- Joins a robot's elbow to its forearm-roll reducer and carries the wrist drive on its rear end, inside the elbow.
- Datum: elbow face, z forward, x level, y down, in mm; angles run from x toward y.
- Elbow: Ø132 bore; eighteen M6 threads evenly on Ø145, the first at 10°. Their screws can only be reached from outside, ahead of the elbow.
- Reducer: seats at z 165, with a Ø119.96 spigot 5 long; eighteen M6 screws, evenly on Ø136 with the first at 10°, come from the front.
- Gear case: bears at z −6 with a Ø103.92 spigot, 10 long; six M5 screws on Ø117 come from behind, in pairs 30° apart about 90°, 210° and 330°.
- A Ø28 shaft turns on the axis.
- Loads: 1,500 Nm bending at the elbow and 500 Nm twist, both peaks.
- Outside no larger than Ø165. Mist, 0 to 40 °C. Make 60 a year.

Eighteen elbow screws must be put in from outside, yet the tube should stay slim. So it has a 158 mm flange, 14 mm thick, and ahead of that a waist of 132 mm. The waist is 32 mm long, and an M6 × 25 screw with its head is 31 mm, so it just swings in.

The waist is the weakest section, 132 mm outside and 104 mm inside. Bending gives 1,500,000 / 138,800 = 11 MPa and twist under 2 MPa, so 6061 is ample.

Ahead of it the tube grows to 150 mm, with a 120 mm bore that takes the reducer's spigot and saves weight. The 15 mm wall there holds the M6 threads. Turning from bar or thick tube keeps both ends concentric and needs no tooling.

The part in FreeCAD (millimetres):

```python
"""Extension tube."""

import math
import FreeCAD as App
import Part
from FreeCAD import Vector


class Bolts:
    """Socket screws, class 12.9, set with sealing thread locker: thread, length, what they clamp; then pitch circle, count and first angle, or single places."""

    def __init__(self, d, length, grip, circle=0, count=1, start=0, at=()):
        self.d, self.length, self.grip = d, length, grip
        self.circle, self.count, self.start = circle, count, start
        self.at = at

    @property
    def depth(self):
        return round(self.length - self.grip + 4 * PITCH[self.d])

    def spots(self):
        if self.at:
            return self.at
        return [polar(self.circle / 2, self.start + k * 360 / self.count) for k in range(self.count)]


def polar(radius, angle):
    a = math.radians(angle)
    return Vector(radius * math.cos(a), radius * math.sin(a), 0)


MID_FIT = 0.08
EDGE = 0.5
PITCH = {3: 0.5, 4: 0.7, 5: 0.8, 6: 1, 8: 1.25, 10: 1.5, 12: 1.75, 16: 2}
CLEAR = {3: 3.4, 4: 4.5, 5: 5.5, 6: 6.6, 8: 9, 10: 11, 12: 13.5, 16: 17.5}  # ISO 273, medium
TUBE_MOUTH = 132
EXTENSION_D, EXTENSION_LENGTH, EXTENSION_FLANGE, EXTENSION_WAIST = 150, 165, (158, 14), (132, 46)
EXTENSION_SPIGOT, EXTENSION_BORES = 6, (104, 120)
EXTENSION_BOLTS = Bolts(6, 25, EXTENSION_FLANGE[1], 145, 18, 10)
COLLAR_BOLTS = Bolts(6, 30, 16, 136, 18, 10)
WRIST_MOTOR_ANGLES = {4: 270, 5: 30, 6: 150}
PACK_CIRCLE, PACK_ANGLES = 117, (-45, 45)  # either side of each motor
PACK_BOLTS = Bolts(5, 90, 73, at=[polar(PACK_CIRCLE / 2, a + b) for a in WRIST_MOTOR_ANGLES.values() for b in PACK_ANGLES])
OVER = App.Placement(Vector(), App.Rotation(Vector(0, 1, 0), 180))


def up(z):
    return App.Placement(Vector(0, 0, z), App.Rotation())


def half_section(start, *outside, bore, edge=EDGE):
    """Half the section of a round piece along z, from steps (diameter, up to), with its outside corners chamfered."""

    def flank(steps):
        points, z = [], start
        for d, to in steps:
            points += [Vector(d / 2, 0, z), Vector(d / 2, 0, to)]
            z = to
        return points

    corners = flank(outside) + flank(bore)[::-1]
    points = []
    for before, here, after in zip(corners[-1:] + corners, corners, corners[1:] + corners[:1]):
        back = (before - here).normalize()
        on = (after - here).normalize()
        if back.cross(on).y > 0:
            points += [here + back * edge, here + on * edge]
        else:
            points.append(here)
    return Part.Face(Part.makePolygon(points + points[:1]))


def holes(bolts, face, d, depth):
    """Holes down from a face."""
    return [
        Part.makeCylinder(d / 2, depth, spot, Vector(0, 0, -1)).transformed(face.toMatrix())
        for spot in bolts.spots()
    ]


def tapped(bolts, face):
    return holes(bolts, face, bolts.d, bolts.depth)


def clearance(bolts, face):
    """Clearance holes from a face."""
    return holes(bolts, face, CLEAR[bolts.d], bolts.grip)


(rear, front), waist = EXTENSION_BORES, EXTENSION_WAIST
section = half_section(
    -EXTENSION_SPIGOT,
    (TUBE_MOUTH - MID_FIT, 0),
    EXTENSION_FLANGE,
    waist,
    (EXTENSION_D, EXTENSION_LENGTH),
    bore=[(rear, waist[1] + 8), (front, EXTENSION_LENGTH)],
)
tube = section.revolve(Vector(0, 0, 0), Vector(0, 0, 1), 360)
tube = tube.cut(
    clearance(EXTENSION_BOLTS, up(EXTENSION_FLANGE[1]))
    + tapped(COLLAR_BOLTS, up(EXTENSION_LENGTH))
    + tapped(PACK_BOLTS, up(-EXTENSION_SPIGOT) * OVER)
)

result = tube
Part.show(result)
```
